- Floor of a six-rotor drone's hub. Datum: hub axis, y to the rear.
- Six arms at 30°, 90° and so on. Each is held by M3 bolts at radii 46 and 88 mm, 13.5 mm either side of its axis, which also pass through a like plate 26 mm above.
- Two leg roots: M3 bolts at (±57, ±7.5) and (±73, 0).
- A 72 mm power board hangs above, on the axis. Its plugs go in from below once the hub is closed.
- Screwed on from below, with no access above: a battery tray, M3 at (±64, 21) and (±22, 84), and a camera mount, M3 on a 45 mm square about (0, -61.5).
- Electronics are stuck on top at radius 66 to 68, at 60° and 120°.
- Loads: 215 N in the plate's plane from each arm; 1.5 kg of camera, 0.6 kg of battery.
- Radio waves must pass. Dry outdoor use. 300 a year.

Radio rules out carbon and metal sheet, so I use phenolic laminate, routed and drilled in one set-up. At an arm's seat 215 N crosses (37 - 6.4) x 1.5 mm = 46 mm², or 4.7 MPa, so 1.5 mm is enough.

The outline has six flat seats, 94 mm from the axis and 37 mm wide before their corners are rounded. That leaves 4.4 mm of sheet outside the outer bolt holes. Between the seats the edge is hollowed by 4 mm, which sheds sheet that no bolt uses.

A 76 mm hatch lets every plug of the 72 mm board through and still keeps 8 mm to the nearest arm bolt. The tray and camera screws can't have loose nuts inside a closed hub, so their eight holes are 4.2 mm, for knurled nuts pressed in from above. Six 14 mm windows lie on the arms' lines, between the bolt pairs, and leave the floor whole at 60° and 120° for the electronics.

The model, in CadQuery:

```python
"""Lower centre plate."""

import math
import cadquery as cq

ARM_ANGLES = (30, 90, 150, 210, 270, 330)
PLATE_T = 1.5
M3_CLOSE = 3.2
CLAMP_PITCH = 27
ROOT_CLAMPS = (46, 88)
HUB_R, HUB_SEAT_W, HUB_SAG, HUB_CORNER = 94, 37, 4, 4
HUB_WINDOW_R, HUB_WINDOW_D = 66, 14
HATCH_D = 76  # every plug of the distribution board is reached through it
ANCHOR_HOLE = 4.2
CAMERA_Y = -61.5  # middle of the four M3 standoffs for a camera mount
BOARD_SQUARE = 45  # standard 45 mm pattern of boards and camera mounts
BLOCK_UPRIGHTS = ((57, 7.5), (57, -7.5), (73, 0))  # x, y
TRAY_EAR, TRAY_INNER_HOLE = (64, 21), (22, 84)


def polar(radius, angle, across=0):
    """The plan point at a radius along a bearing, and so far to the left of it."""
    c, s = math.cos(math.radians(angle)), math.sin(math.radians(angle))
    return radius * c - across * s, radius * s + across * c


def corners(size):
    return [(sx * size[0] / 2, sy * size[1] / 2) for sx, sy in ((1, 1), (-1, 1), (-1, -1), (1, -1))]


BOLT_SIDES = (-CLAMP_PITCH / 2, CLAMP_PITCH / 2)
ROOT_BOLTS = [polar(r, a, t) for a in ARM_ANGLES for r in ROOT_CLAMPS for t in BOLT_SIDES]
BLOCK_BOLTS = [(side * x, y) for side in (1, -1) for x, y in BLOCK_UPRIGHTS]
TRAY_HOLES = [(side * x, y) for x, y in (TRAY_EAR, TRAY_INNER_HOLE) for side in (1, -1)]
CAMERA_HOLES = [(x, CAMERA_Y + y) for x, y in corners((BOARD_SQUARE, BOARD_SQUARE))]
ANCHOR_HOLES = TRAY_HOLES + CAMERA_HOLES


def hub_outline():
    outline = cq.Workplane("XY").moveTo(*polar(HUB_R, ARM_ANGLES[0], -HUB_SEAT_W / 2))
    for a in ARM_ANGLES:
        outline = outline.lineTo(*polar(HUB_R, a, HUB_SEAT_W / 2))
        outline = outline.sagittaArc(polar(HUB_R, a + 60, -HUB_SEAT_W / 2), HUB_SAG)
    return outline.close()


result = (
    hub_outline()
    .extrude(PLATE_T)
    .edges("|Z")
    .fillet(HUB_CORNER)
    .faces(">Z")
    .workplane(origin=(0, 0, 0))
    .hole(HATCH_D)
    .polarArray(HUB_WINDOW_R, ARM_ANGLES[0], 360, len(ARM_ANGLES))
    .hole(HUB_WINDOW_D)
    .pushPoints(ROOT_BOLTS + BLOCK_BOLTS)
    .hole(M3_CLOSE)
    .pushPoints(ANCHOR_HOLES)
    .hole(ANCHOR_HOLE)
)
```
